A crane's hoist motor drives its gearbox through an open shaft at 1480 rpm. Fitters work beside it, so it needs a cover that lifts off.

Datum: the deck's surface under the shaft's axis, at the motor's face; y runs to the gearbox's face at 900 mm.

- The axis is 225 mm up. Couplings are 180 mm in diameter; a brake disc of 400 mm turns at y = 830.
- The motor's flange is 400 mm across. On the brake's side the gearbox's face reaches only 150 mm from the axis. The shaft is 60 mm thick at both.
- A bought brake grips the disc from the +x side. Its shoes begin at x = 140; its two levers stand at x = 206 to 238, between y = 766 and 894 with 68 mm free between them, and rise above the disc. From that gap a link, 425 to 465 mm up, runs out from x = 222 to the thruster, which begins at x = 280. A crank hangs over all this from x = 155, 628 mm up.
- The brake's base begins at x = 190 and y = 665, and is 38 mm high with its screws.
- The deck can take fixings only up to y = 390, and ends at x = -293.
- 12 a year.

A hood from one sheet covers nearly everything with no welds. It is laser-cut from 3 mm S235 and bent four times: first the two feet, then the two sides.

The disc sets the section. Its top is 425 mm up, so the hood is 440 mm high and clears it by 12 mm. The width of 500 mm leaves 47 mm on the side away from the brake. The length is 890 mm, 5 mm short of each machine.

On the brake's side, roof and wall are cut back to x = 125 from y = 760 on, which clears the shoes by 15 mm and the levers by 6. From y = 655 the foot and the lowest 45 mm of the wall are cut away over the brake's base.

The hood alone would leave 75 mm of the disc's rim open to touch beside the levers, at 1480 rpm. Its ends would be open too, as it is wider and higher than the faces of motor and gearbox, and the disc turns only 55 mm inside the gearbox's end. So four plates of the same sheet close it, on M6 × 12 screws, for which the hood has twelve threads. The plates are pieces of their own, asked of the winch's designer in these sizes, with holes to match the threads. The shaft must not turn until all four are on.

- The roof plate lies on the roof from y = 720 to 890 and x = 85 to 200. Between the levers, from y = 808 to 852, it reaches x = 216. It has three screws, and clears the levers by 6 mm in x. In y it leaves 12 mm to each, as at this height they close in by about twice what the brake's linings wear, and must never rest on the plate.
- The wall plate lies on the wall's outside from y = 700 to 890, 45 to 420 mm up. It has two screws, and passes between levers and thruster, 12 mm from the levers.
- The end plates have their outer faces at y = 10 and 890, and begin 5 mm up. Lips 25 mm deep, turned inward, are screwed to roof and walls from inside. A slot for the shaft, 66 mm wide, runs from below to 258 mm up. The plate at the gearbox reaches out to x = 200, and ends 45 mm up over the brake's base.

Roof plate and wall plate come off before the hood, as the brake's crank and link hang over them. The end plates lift off with the hood, straight up until it is clear of the brake. With them it weighs about 38 kg, a lift for two. Under the gearbox's face, which begins 75 mm up, the slot stays open: nobody may reach in there until the crane is locked off.

Four M8 screws hold the feet, at y = 60 and 350, where there is deck to tap. One foot reaches x = -285, just inside its edge.

The model, in CadQuery:

```python
"""Shaft guard. A hood, lying on its roof, with two feet; the brake reaches in from -x.

It is turned over about y, so the brief's +x is -x here. z = 0 is the roof's outside, and y = 0 lies 110 mm from the motor's face.
"""

import cadquery as cq

SIDES = (-1, 1)

T3 = 3.04
CLEAR = {3: 3.2, 6: 6.6, 8: 9, 10: 11, 12: 13.5, 16: 17.5, 20: 22, 24: 26}
SHEET_BEND = 4
REDUCER_FACE = 790
MOTOR_FACE = -110
BRAKE_Y = 720
SHIELD_WIDE, SHIELD_HIGH, SHIELD_FOOT, SHIELD_Y = 500, 440, 35, (MOTOR_FACE + 5, REDUCER_FACE - 5)  # over couplings, brake disc and shaft
SHIELD_NOTCH_X, SHIELD_NOTCH_Y, SHIELD_STEP_Y, SHIELD_STEP = 125, BRAKE_Y - 70, BRAKE_Y - 175, 45  # round the brake's levers and base
SHIELD_BOLTS = [(s * (SHIELD_WIDE / 2 + 20), y) for s in SIDES for y in (-50, 240)]
# M6 threads for the plates that close the hood: first those for the end plates' lips, then three for the roof plate and two for the wall plate
SHIELD_ROOF_TAPS = [(-70, -85), (-70, 765), (70, -85), (70, 765), (-105, 630), (-185, 630), (-105, 740)]
SHIELD_WALL_TAPS = {1: [(-85, 320), (765, 320)], -1: [(-85, 320), (615, 70), (615, 340)]}


def block(x, y, z):
    """A box between pairs of limits."""
    return cq.Workplane("XY", origin=(x[0], y[0], z[0])).box(x[1] - x[0], y[1] - y[0], z[1] - z[0], centered=False)


half, toe = SHIELD_WIDE / 2, SHIELD_WIDE / 2 + SHIELD_FOOT
inner, outer = SHEET_BEND, SHEET_BEND + T3

part = (
    cq.Workplane("XZ", origin=(0, SHIELD_Y[1], 0))
    .moveTo(0, 0)
    .lineTo(half - outer, 0)
    .tangentArcPoint((half, outer), relative=False)
    .lineTo(half, SHIELD_HIGH - T3 - inner)
    .tangentArcPoint((half + inner, SHIELD_HIGH - T3), relative=False)
    .lineTo(toe, SHIELD_HIGH - T3)
    .lineTo(toe, SHIELD_HIGH)
    .lineTo(half + inner, SHIELD_HIGH)
    .tangentArcPoint((half - T3, SHIELD_HIGH - outer), relative=False)
    .lineTo(half - T3, outer)
    .tangentArcPoint((half - outer, T3), relative=False)
    .lineTo(0, T3)
    .mirrorY()
    .extrude(SHIELD_Y[1] - SHIELD_Y[0])
)
part = part.cut(block((-toe, -SHIELD_NOTCH_X), (SHIELD_NOTCH_Y, SHIELD_Y[1]), (0, SHIELD_HIGH)))
part = part.cut(block((-toe, 0), (SHIELD_STEP_Y, SHIELD_Y[1]), (SHIELD_HIGH - SHIELD_STEP, SHIELD_HIGH)))

# Threads stand at their major diameter
part = part.cut(cq.Workplane("XY").pushPoints(SHIELD_BOLTS).circle(CLEAR[8] / 2).extrude(SHIELD_HIGH))
part = part.cut(cq.Workplane("XY").pushPoints(SHIELD_ROOF_TAPS).circle(6 / 2).extrude(T3))
for s, taps in SHIELD_WALL_TAPS.items():
    part = part.cut(cq.Workplane("YZ", origin=(s * half, 0, 0)).pushPoints(taps).circle(6 / 2).extrude(-s * T3))

result = part
```
